- Closes the back of a PC-ABS cover and carries the cable gland; 30,000 a year.
- Datum: the plate's inner face, where two stays end, and the unit's axis.
- Cover: recess 71.4 mm square with 4 mm corners. A flat ledge, 2 mm wide round the edge, lies 1 mm ahead of the datum; the cover's rear edge is 3.5 mm behind it. From 4 mm ahead of the datum the cover is only 61.3 mm square inside. The joint is permanent and watertight.
- Stays: 24 mm wide, inner faces 21.3 mm above and below the axis. One 3.5 mm tapping screw each, at 25 mm, with a nylon sealing washer 8 mm across under its head.
- Gland: Pg 21, thread 28.3 mm, hole 28.5 to 28.8. Its locknut, 36 mm across flats and 7 thick, lies inside and must not turn while the gland is tightened.
- Load: 150 N at the gland, along the cable or downwards.
- IP55.

The joint to the cover must be watertight and permanent. I mould the plate in the cover's own PC-ABS and weld it ultrasonically: a rim 1 mm high and 1.5 mm wide sits on the ledge. At 71.1 mm square the plate drops into the recess with little play.

The plate is 3.5 mm thick, which brings it flush with the cover's rear edge and gives the gland a flat seat. The hole is 28.5 mm and opens slightly with the draft.

A straight pull of 150 N puts 75 N in each screw. To stiffen the plate between gland and screws, ribs 8 mm deep form a frame on the inside. The two upright ones are 2 mm thick and 60 mm long.

The cross ribs do two more jobs. They stand 0.2 mm from the locknut's flats, so it needs no spanner, and their sloping outer faces lead the stays to their screw holes as the cover slides on.

The model, in FreeCAD:

```python
"""Gland plate."""

from math import cos, pi, radians, sin, tan
import FreeCAD as App
import Part
from FreeCAD import Vector

LENGTH, FLANGE = 244, 75.5
DRAFT = 0.6
RIB = 2
PLAY = 0.2
FLANGE_R = 6
FLANGE_WALL = 2
BOSS = 7.5
CLEAR_D = 3.8
BODY = 57.6
BULKHEAD_X = 145
STAY_Z = 20.3
PLATE_T, PLATE_RIM, RIM_H, GLAND_HOLE = 3.5, 1.5, 1, 28.5
PLATE_RIB_Y, PLATE_RIB_L, PLATE_RIB_H = 22.5, 60, 8
PLATE = FLANGE - 2 * FLANGE_WALL - 2 * PLAY
PLATE_X = LENGTH - PLATE_T
STAY_L = PLATE_X - BULKHEAD_X
PLATE_SCREWS_Z = [side * (BODY - BOSS) / 2 for side in (-1, 1)]
LOCKNUT_AF = 36


def outline(x, y, w, h, r=0):
    """A rectangle of w x h square to the unit's axis, with corners of radius r."""
    corners = [(1, 1), (-1, 1), (-1, -1), (1, -1)]
    if not r:
        points = [Vector(x, y + j * w / 2, k * h / 2) for j, k in corners]
        return Part.makePolygon(points + points[:1])
    arcs = []
    for i, (j, k) in enumerate(corners):
        centre = Vector(x, y + j * (w / 2 - r), k * (h / 2 - r))
        angles = [(i + step) * pi / 2 for step in (0, 0.5, 1)]
        arcs.append([centre + Vector(0, r * cos(a), r * sin(a)) for a in angles])
    edges = []
    for arc, following in zip(arcs, arcs[1:] + arcs[:1]):
        edges.append(Part.Arc(*arc).toShape())
        edges.append(Part.makeLine(arc[2], following[0]))
    return Part.Wire(edges)


def drafted(x, y, w, h, length, r=0):
    """A block of w x h from x along the unit's axis that narrows over its length."""
    inset = abs(length) * tan(radians(DRAFT))
    start = outline(x, y, w, h, r)
    end = outline(x + length, y, w - 2 * inset, h - 2 * inset, r - inset if r else 0)
    return Part.makeLoft([start, end], True, True)


r, inside, flat = FLANGE_R - FLANGE_WALL - PLAY, PLATE - 2 * PLATE_RIM, LOCKNUT_AF / 2 + PLAY
stay_end = STAY_Z + STAY_L * tan(radians(DRAFT))

plate = drafted(-RIM_H, 0, PLATE, PLATE, RIM_H + PLATE_T, r)
# the rim is welded ultrasonically to the cover's ledge; its energy director is drawn melted down
plate = plate.cut(drafted(-RIM_H, 0, inside, inside, RIM_H, r - PLATE_RIM))

# a frame of ribs passes the pull of the stays to the cover
ribs = [drafted(0, y, RIB, PLATE_RIB_L, -PLATE_RIB_H) for y in (-PLATE_RIB_Y, PLATE_RIB_Y)]

# its cross ribs keep the locknut from turning and lead the stays to their screws
profile = [(0, flat), (0, stay_end - PLAY), (-PLATE_RIB_H, flat + 1.6), (-PLATE_RIB_H, flat + PLAY)]
points = [Vector(x, -PLATE_RIB_Y, z) for x, z in profile]
cross_rib = Part.Face(Part.makePolygon(points + points[:1])).extrude(Vector(0, 2 * PLATE_RIB_Y, 0))
ribs += [cross_rib, cross_rib.mirror(Vector(0, 0, 0), Vector(0, 0, 1))]
plate = plate.multiFuse(ribs).removeSplitter()

widening = PLATE_T * tan(radians(DRAFT))
for z, d in [(0, GLAND_HOLE)] + [(z, CLEAR_D) for z in PLATE_SCREWS_Z]:
    plate = plate.cut(Part.makeCone(d / 2, d / 2 + widening, PLATE_T, Vector(0, 0, z), Vector(1, 0, 0)))

result = plate
Part.show(result)
```
